The last shaft of a small reducer, in a motor-driven hand, drives a large spur wheel beside it.

From the outer face of the first bearing, in mm:
- Carrier that drives the part: -2.4 to 0, with a D-shaped hole, 3.98 across and its flat 1.6 from the axis.
- Ball bearings 4 × 8 × 3 at 0 to 3 and at 6.7 to 9.7. Only their inner rings, up to 5.2 across, may be touched.
- Wheel at 3.4 to 6.4, on an axis 18.25 away: module 0.5, 62 teeth, profile shift -0.35.
- The part goes in along a bore of 7.99 that holds the bearings.

Worst torque 0.55 N m, either way, when a finger is forced; up to about 160 rpm; greased. It should outlast some 200,000 grips.

The centre distance leaves 2 × 18.25 / 0.5 - 62 = 11 teeth. A shift of +0.35 all but rids them of undercut and balances the wheel's. Their tips are 6.75 mm across, so the pinion slips through the 7.99 mm bore in one piece with its shaft.

At 0.55 N m the teeth carry 0.55 / 2.75 mm = 200 N, each one far more often than the wheel's. Hence 16MnCr5: hobbed, case-hardened, with the journals ground afterwards.

Two collars, 4.5 mm across and 0.2 mm long, stand between teeth and bearings. They touch only the inner rings, and hold the tooth ends clear of the bearings. They are also smaller than the 4.6 mm tooth root, which lets the hob run out.

The 4 mm journal goes on into the carrier, 0.02 mm tight, with a flat 2.2 mm long for the torque. The teeth are 3.3 mm long and overlap the wheel on both sides.

The model, in FreeCAD:

```python
"""Output pinion, along Z. Z = 0 is its end in the carrier, 2.2 mm before the outer face of the first bearing; Z runs toward the second."""

import math
import FreeCAD as App
import Part
from FreeCAD import Vector


def polar(radius, angle):
    return Vector(radius * math.cos(math.radians(angle)), radius * math.sin(math.radians(angle)), 0)


OUTPUT_PINION = (0.5, 11, 0.35)
BACKLASH, TOPPED = 0.08, 0.1  # in modules: off each gear's tooth, and off the pinions' tips, so that they can be hardened


def tip_d(gear):
    module, teeth, shift = gear
    return module * (teeth + 2 + 2 * shift - 2 * TOPPED * (shift > 0))


SIDE_PLATE_X = (27.5, 32)
SLEEVE_FLOOR = 8
RING_W = 2.7
THRUST_T = 0.3
DRUM_W = 4.4
FIRST_RING_X = SLEEVE_FLOOR + THRUST_T
DRUM_X = FIRST_RING_X + RING_W
SECOND_RING_X = DRUM_X + DRUM_W + THRUST_T
OUTPUT_CARRIER_X = SECOND_RING_X + RING_W
BEARING = (4, 8, 3)  # MR84ZZ: bore, outside, width
NOSE_BEARINGS_X = (20.8, SIDE_PLATE_X[0])
NOSE_BEARING_X, NOSE_END = NOSE_BEARINGS_X[0], NOSE_BEARINGS_X[1] + BEARING[2]
WHEEL_X = (24.2, 27.2)
OUTPUT_FLAT = 1.6


def stepped(steps, edge):
    """Points (radius, z) along steps (diameter, from z, to z), with a chamfer on each corner that stands out."""
    points = []
    for k, (d, z0, z1) in enumerate(steps):
        for z, way, other in ((z0, 1, k - 1), (z1, -1, k + 1)):
            rise = (d - steps[other][0]) / 2 if 0 <= other < len(steps) else edge * 2
            size = min(edge, rise / 2, (z1 - z0) / 3)
            points += [(d / 2 - size, z), (d / 2, z + way * size)][::way] if size > 0.08 else [(d / 2, z)]
    return points


def from_x(start, *steps):
    """Steps (diameter, the X where it ends) as (diameter, from z, to z) on a piece that begins at X = start."""
    ends = [start, *(x for _, x in steps)]
    return [(d, a - start, b - start) for (d, _), a, b in zip(steps, ends, ends[1:])]


OUTPUT_X = OUTPUT_CARRIER_X + 0.2
STUB_END = NOSE_END - 0.1
OUTPUT_TEETH_X = (WHEEL_X[0] - 0.2, WHEEL_X[1] + 0.1)
OUTPUT_SHAFT = (from_x(OUTPUT_X, (BEARING[0], NOSE_BEARING_X + BEARING[2]), (4.5, OUTPUT_TEETH_X[0]), (tip_d(OUTPUT_PINION), OUTPUT_TEETH_X[1]),
                       (4.5, SIDE_PLATE_X[0]), (BEARING[0], STUB_END)), 0.2)
OUTPUT_FLAT_END = NOSE_BEARING_X - OUTPUT_X


def turned(shape):
    """The solid of revolution about Z."""
    outside, edge = shape
    profile = [(0, 0), *stepped(outside, edge), (0, outside[-1][2]), (0, 0)]
    face = Part.Face(Part.makePolygon([Vector(r, 0, z) for r, z in profile]))
    return face.revolve(Vector(0, 0, 0), Vector(0, 0, 1), 360)


def tooth_flank(gear):
    """Points (radius, degrees from the tooth's middle) up one flank: the root, then three points of the involute."""
    module, teeth, shift = gear
    pitch, pressure = module * teeth / 2, math.radians(20)
    base = pitch * math.cos(pressure)
    low, high = pitch - module * (1.25 - shift), tip_d(gear) / 2
    half = (math.pi / 2 + 2 * shift * math.tan(pressure) - BACKLASH) / teeth + math.tan(pressure) - pressure
    radii = [low, base, base + 0.4 * (high - base), high]
    rolls = [math.acos(min(base / r, 1)) for r in radii]
    return [(r, math.degrees(half - math.tan(roll) + roll)) for r, roll in zip(radii, rolls)]


def toothed(gear):
    """A gear's face, with a tooth on +X."""
    flank, step, edges = tooth_flank(gear), 360 / gear[1], []
    for k in range(gear[1]):
        rising, falling = ([polar(r, k * step + way * a) for r, a in flank] for way in (-1, 1))
        root, root_angle = flank[0]
        edges += [
            Part.LineSegment(rising[0], rising[1]).toShape(),
            Part.Arc(rising[1], rising[2], rising[3]).toShape(),
            Part.Arc(rising[3], polar(flank[-1][0], k * step), falling[3]).toShape(),
            Part.Arc(falling[3], falling[2], falling[1]).toShape(),
            Part.LineSegment(falling[1], falling[0]).toShape(),
            Part.Arc(falling[0], polar(root, (k + 0.5) * step), polar(root, (k + 1) * step - root_angle)).toShape(),
        ]
    return Part.Face(Part.Wire(edges))


def tooth_gaps(gear, z0, z1):
    """What the hob takes from a blank between two heights."""
    teeth = toothed(gear).extrude(Vector(0, 0, z1 - z0))
    teeth.translate(Vector(0, 0, z0))
    return Part.makeCylinder(tip_d(gear) / 2 + 1, z1 - z0, Vector(0, 0, z0)).cut(teeth)


def hobbed(blank, gear, z0, z1):
    wheel = turned(blank)
    # half a tooth round, the seam falls in a gap and in the flat, and splits no tooth
    wheel.rotate(Vector(0, 0, 0), Vector(0, 0, 1), 180 / gear[1])
    return wheel.cut(tooth_gaps(gear, z0, z1))


pinion = hobbed(OUTPUT_SHAFT, OUTPUT_PINION, *OUTPUT_SHAFT[0][2][1:])
pinion = pinion.cut(Part.makeBox(2, 6, OUTPUT_FLAT_END, Vector(OUTPUT_FLAT, -3, 0)))

result = pinion
Part.show(result)
```
